A stepper motor drives a worm through a 140 mm toothed belt, and this part, 200 a year, carries the motor on the end of the worm's bearing block. Measured from the worm's axis, the block's end face has M3 threads 11 mm to either side, at 11 mm above and 17 mm below; a 22 mm bearing lies flush in it and must be kept in against 400 N, while the 8 mm shaft passes through. The motor sits behind the part with its axis 39.5 mm to one side; it has a 22 mm pilot and M3 threads on a 31 mm square, and the belt must be tensioned by moving it. A mounting surface lies 25 mm below the axis. A drum wall of 108 mm radius surrounds the gear; its centre is 38 mm to the side away from the motor and 35 mm behind the block's end face.

The part is a flat link between two faces in one plane, so I cut it by laser from 3 mm 5052-H32 and tumble it.

A 16 mm hole lets the shaft through and leaves a 3 mm wide shoulder on the bearing's 22 mm outer ring, without touching the inner one. The 400 N of thrust goes into four M3 screws through 3.4 mm holes: 121 N into each of the upper two, which are nearer the axis, and 79 N into each of the lower two.

For the belt, the motor's pilot hole and its four screw holes are slots, 1.5 mm longer than wide, so the motor moves 0.75 mm either way from 39.5 mm. The pilot slot is 22.3 mm wide and keeps the motor in line while it slides.

The outline is 75.5 × 44 mm with 4 mm corners. Its lower edge is 23 mm below the axis, 2 mm off the mounting surface, and its outer corners stay about 2 mm inside the drum.

CAD program (CadQuery, mm):

```python
"""Motor plate. The origin is the drum's centre, level with the worm's axis, which runs along x at y = -38; the block's end face is x = 35, the motor lies towards -y, and z is up."""

import cadquery as cq

CLEAR = {1.6: 1.8, 2: 2.4, 2.5: 2.9, 3: 3.4, 4: 4.5, 5: 5.5, 6: 6.6, 8: 9}  # clearance holes
FRAME_T = 3
MODULE = 1
WHEEL_TEETH = 60
WORM_PD = 16
WORM_Y = -(MODULE * WHEEL_TEETH + WORM_PD) / 2
CARRIER_HALF = 35
PLATE_SCREWS = [(WORM_Y + y, z) for y in (-11, 11) for z in (-17, 11)]
BELT_C = 39.5
STEPPER_Y, NEMA_HOLES = WORM_Y - BELT_C, 15.5  # NEMA 17
SIDES = (-1, 1)


def grid(x, y):
    return [(i * x, j * y) for i in SIDES for j in SIDES]


def make_motor_plate():
    plate = (
        cq.Workplane("YZ", origin=(CARRIER_HALF, 0, 0))
        .moveTo((WORM_Y + 15 + STEPPER_Y - 21) / 2, -1)
        .rect(BELT_C + 36, 44)
        .extrude(FRAME_T)
        .edges("|X")
        .fillet(4)
    )
    holes = (
        cq.Workplane("YZ", origin=(CARRIER_HALF, 0, 0))
        .moveTo(WORM_Y, 0)
        .circle(8)
        .pushPoints(PLATE_SCREWS)
        .circle(CLEAR[3] / 2)
        .extrude(FRAME_T)
    )
    # slots tension the belt
    slots = (
        cq.Workplane("YZ", origin=(CARRIER_HALF, STEPPER_Y, 0))
        .slot2D(1.5 + 22.3, 22.3)
        .pushPoints(grid(NEMA_HOLES, NEMA_HOLES))
        .slot2D(1.5 + CLEAR[3], CLEAR[3])
        .extrude(FRAME_T)
    )
    return plate.cut(holes).cut(slots)


result = make_motor_plate()
```
